- Job: hold the clamp that anchors a robot's wiring harness where it enters the hollow base.
- Datum: a point on a vertical pad that faces the service opening. The pad has two M6 threads, 14 mm to either side of the datum.
- The wall carrying the pad ends 26 mm below the datum; the harness passes under it, square to the pad.
- Harness centre: 80 mm below the datum.
- Clamp: a block 30 mm along the harness, 50 mm across and 36 mm high, with its bore in the middle. Two M6 screws stand 33 mm apart across the harness. The clamp's middle lies 38 mm beyond the pad face, under the wall.
- The clamp is closed round the harness first. Clamp and support then go in together through the opening, and all fixing is done from there.
- Load: the harness's weight, 40 N. Dry, some oil mist.
- 800 a year.

The clamp hangs below and beyond the pad, so the part is an angle: a leg on the pad and a shelf reaching under the wall. I laser-cut it from 5 mm S235, bend it once with a 5 mm inside radius, and zinc-plate it against the mist.

The leg is 74 mm high with two 6.6 mm holes, whose screw heads face the opening. The shelf's clamp face lies 62 mm below them, which puts the bore at 80 mm. It is 58 mm long, so the clamp sits at its end and clear of the bend, and 52 mm wide to back the whole clamp.

The clamp's M6 threads are cut in the shelf itself, so there are no loose nuts.

At the leg's holes, 40 N on a 40 mm lever gives 1,600 / 162 = 10 MPa. The thickness is there for the threads.

The part in CadQuery (millimetres):

```python
"""Harness hanger, drawn upside down: z points down once it is fitted.

The shelf's clamp face is z = 0, and the leg's face under the screw heads is x = 0. The datum on the pad is at (5, 0, -62).
HANGER_SCREWS and HANGER_LEVEL are measured in the robot base's frame, where the datum is at (-214, 0, 124).
"""

import cadquery as cq

CLEARANCE = {6: 6.6}
LARGE_CLAMP_WIDTH, LARGE_CLAMP_SPREAD = 30, 33
HANGER_THICK, HANGER_WIDTH, HANGER_LENGTH, HANGER_LEG, HANGER_LEVEL = 5, 52, 58, 74, 62
HANGER_SCREWS = [(28 / 2, 124), (-28 / 2, 124)]
BASE_CLAMP_AT = (HANGER_LENGTH - LARGE_CLAMP_WIDTH / 2, 0)
BASE_CLAMP_SCREWS = [(0, LARGE_CLAMP_SPREAD / 2), (0, -LARGE_CLAMP_SPREAD / 2)]
SCREW_D = 6

t = HANGER_THICK
width = HANGER_WIDTH
length = HANGER_LENGTH
leg = HANGER_LEG

section = [(0, 0), (0, -leg), (t, -leg), (t, -t), (length, -t), (length, 0)]
bracket = (
    cq.Workplane("XZ")
    .polyline(section)
    .close()
    .extrude(width / 2, both=True)
    .edges("<X and >Z")
    .fillet(2 * t)
    .edges(cq.selectors.NearestToPointSelector((t, 0, -t)))
    .fillet(t)
)

# Clearance holes, drilled from the joint face.
hanger_holes = (
    cq.Workplane("YZ")
    .pushPoints([(y, HANGER_LEVEL - z) for y, z in HANGER_SCREWS])
    .circle(CLEARANCE[SCREW_D] / 2)
    .extrude(t)
)

# The threads that the bolts go into, through the shelf.
hanger_threads = (
    cq.Workplane("XY")
    .center(*BASE_CLAMP_AT)
    .pushPoints(BASE_CLAMP_SCREWS)
    .circle(SCREW_D / 2)
    .extrude(-t)
)

result = bracket.cut(hanger_holes).cut(hanger_threads)
```
